- Stands between a rubber foot and the floor plate of a benchtop laboratory unit, at each of its four corners.
- Heights count from the bench, radii from the foot's axis.
- Foot: 25 mm across, top at 12 mm. An M5 screw comes up through it into the floor plate.
- Floor plate: flat underside at 26 mm.
- At the front feet, the edge of a sheet panel stands 13 mm from the axis.
- The unit and its plates weigh 180 N. Rocked onto two feet, it puts 90 N on each.
- Spills and 70% ethanol reach it.
- 2,000 a year, four to a unit.

The foot's top and the floor are 26 - 12 = 14 mm apart, so this is a plain tube 14 mm long. It is turned from 6061-T6 bar, parted off and faced. The faced ends matter most: four equal lengths keep the unit level.

The outside is 25 mm, the same as the foot. The rubber is then backed over its whole top, no ledge collects spills, and 0.5 mm stays free to the panel's edge. The bore is 5.5 mm, which clears the M5 screw; the thread is in the floor.

Strength doesn't decide anything here. The ring has 467 mm² of section, so 90 N gives 90 / 467 = 0.2 MPa. Tumbling takes off the burrs, and anodising protects the surface against spills and ethanol.

The model, in FreeCAD:

```python
"""Foot spacer. z = 0 is the foot's top, 12 mm above the bench."""

import FreeCAD as App
import Part
from FreeCAD import Vector

FLOOR_Z0 = 26
FOOT_D, FOOT_H = 25, 12
CLEARANCE = {2: 2.4, 2.5: 2.9, 3: 3.4, 4: 4.5, 5: 5.5}


def pin(d, z0, z1):
    return Part.makeCylinder(d / 2, z1 - z0, Vector(0, 0, z0))


spacer = pin(FOOT_D, 0, FLOOR_Z0 - FOOT_H)
spacer = spacer.cut(pin(CLEARANCE[5], 0, FLOOR_Z0))

result = spacer
Part.show(result)
```
